Once a servo motor's resolver has been turned to its electrical zero, three small pieces must hold it there, and release it again for service. The resolver stands on a flat aluminium carrier by a collar 56 mm across and 3 mm thick, above which its body is 52.4 mm across; M3 threads 8 mm deep wait in the carrier at 31.5 mm from the resolver's axis, and the carrier's edge is at 39 mm. The motor vibrates and runs warm, the resolver itself puts hardly any load on its fixing, and 6,000 pieces are used a year.

The piece must pull down on the collar from a screw that stands outside it, so I make it a strap clamp: toe on the collar, heel on the carrier, screw between.

It is turned from 10 mm stainless 303 bar, which machines freely, and parted off 6 mm high. One milled cut, 3 mm deep, makes the step. That equals the collar's thickness, so the clamp sits level and the screw isn't bent.

The toe reaches in to 26.5 mm radius. It covers 1.5 mm of the collar and clears the resolver's body by 0.3 mm. The heel begins 2.5 mm outside the screw's centre and ends at 36.5 mm, inside the carrier's edge. Toe and heel lie at similar distances from the screw, so a little under half its pull reaches the collar.

The toe is 3 mm thick, and the hole is 3.4 mm for an M3 screw.

The part in build123d (millimetres):

```python
"""Resolver clamp. A strap clamp: its toe lies on the resolver's collar, its heel (toward X) on the carrier, and the screw pulls between them.
The origin is on the screw's axis, at the carrier's face; the resolver's axis is at x = -31.5."""

from build123d import *

RESOLVER_COLLAR = (56, 3)
CLAMP_D, CLAMP_LIP, CLAMP_HEEL = 10, 3, 2.5
CLAMP_HEIGHT = RESOLVER_COLLAR[1] + CLAMP_LIP
M3_HOLE = 3.4
ON_BASE = (Align.CENTER, Align.CENTER, Align.MIN)

with BuildPart() as clamp:
    Cylinder(CLAMP_D / 2, CLAMP_HEIGHT, align=ON_BASE)
    with Locations((CLAMP_HEEL, 0)):
        Box(CLAMP_D, CLAMP_D, RESOLVER_COLLAR[1], align=(Align.MAX, Align.CENTER, Align.MIN), mode=Mode.SUBTRACT)
    Hole(M3_HOLE / 2)

result = clamp.part
```
